- One of three supports that carry a baffle cage in a stirred culture vessel. It links a fitting in the lid with one baffle.
- Datum: the lid's underside; lengths run downward.
- Upper end: a 316 fitting with a round socket, 8.1 mm wide, whose floor lies 1 mm below the datum.
- Lower end: the flat side of a 316 baffle strip, 1.9 mm thick and 18 mm wide, which starts 135 mm down and is 290 mm long.
- 300 a year.
- Loads: 2 N of cage weight and 2 N sideways from the stirring torque.
- The stirrer turns at up to 800 rpm, 13.3 Hz, and the cage must not resonate with it. Sideways stiffness therefore matters more than strength.
- Dips into the culture; steam at 121 °C and detergent. It must not trap liquid.

Stiffness sets the thickness, so the rod fills its socket: 8 mm in 8.1 mm. Bending stiffness goes with the fourth power of diameter. A 6 mm rod would have (6/8)⁴ = 0.32 of it, and would bring the cage's sway nearer to the 13.3 Hz of the stirrer.

- **Solid bar:** a tube would need a plug at its lower end, or culture would get inside, where it is hard to wash out.
- **Length:** 177 mm. From the socket's floor it ends 178 mm below the lid, so it lies along the top 43 mm of the baffle. Welds spread over that length hold the baffle against tilting as well as carrying it.
- **Strength:** 2 N at 135 mm gives 270 / 50 = 5.4 MPa at the top.
- **Material and process:** 316 bar for the culture, sawn square at both ends, welded to its 316 neighbours and electropolished. No other machining is needed.

The model, in FreeCAD:

```python
"""Hanger rod. Its lower end is at z = 0, 178 mm below the lid's underside, and z runs upward."""

import FreeCAD as App
import Part
from FreeCAD import Vector

PIPE_D = 8
HANGER_LENGTH = 177

rod = Part.makeCylinder(PIPE_D / 2, HANGER_LENGTH)

result = rod
Part.show(result)
```
